In an earthquake, a turnbuckle at each corner ties a heavy instrument frame to the floor. It pulls on a pin in a lug, and this part spreads the lug's load over the frame's leg.

- Pull: 8 kN required; the turnbuckle is rated 10 kN, and the part must stand that
- Direction: down and outward, 35.5° from the vertical
- Pin 50.8 mm out from the leg's face, level with the middle of the bolt pattern
- Lug: upright steel plate 12.7 mm thick, in the middle of this part's outer face, 79 mm high at its root
- Leg: flat face 127 mm wide, with four M10 threads, 88 mm apart across and 108 mm upright
- Washers 20 mm across; a spanner must reach the bolts beside the lug
- Clean room, wiped with alcohol
- 160 a year, four to a frame

At 10 kN the turnbuckle pulls 8.1 kN down and 5.8 kN outward. The downward part, 50.8 mm out, tips the plate with 413 N·m. Each upper bolt then takes 413/0.108/2 + 5800/4 = 3.4 kN.

That force bends the plate beside the lug, over a lever of 37.7 mm. Counting half the plate's height, the stress is 3400 x 37.7 / (70 x 9.53²/6), about 120 MPa. Plate of 6.35 mm would reach about 270 MPa and yield, so I chose 9.53 mm.

The plate is 120 mm wide, to stay on the leg's 127 mm flat, and 140 mm high, which leaves 16 mm beyond the bolts' centres. The corners are rounded to 8 mm. Four 11 mm holes give the M10 bolts half a millimetre of play all round.

It is laser cut from mild steel, welded to its lug, and zinc plated with it.

The model, in build123d:

```python
"""Tie plate."""

from build123d import *

TIE_PLATE_W, TIE_PLATE_H, TIE_PLATE_T, TIE_BOLTS = 120, 140, 9.53, (88, 108)
CORNERS = [(-1, -1), (1, -1), (1, 1), (-1, 1)]


def grid(l, w):
    return [(sx * l / 2, sy * w / 2) for sx, sy in CORNERS]


with BuildPart() as plate:
    with BuildSketch():
        RectangleRounded(TIE_PLATE_W, TIE_PLATE_H, 8)
        with Locations(*grid(*TIE_BOLTS)):
            Circle(5.5, mode=Mode.SUBTRACT)
    extrude(amount=TIE_PLATE_T)

result = plate.part
```
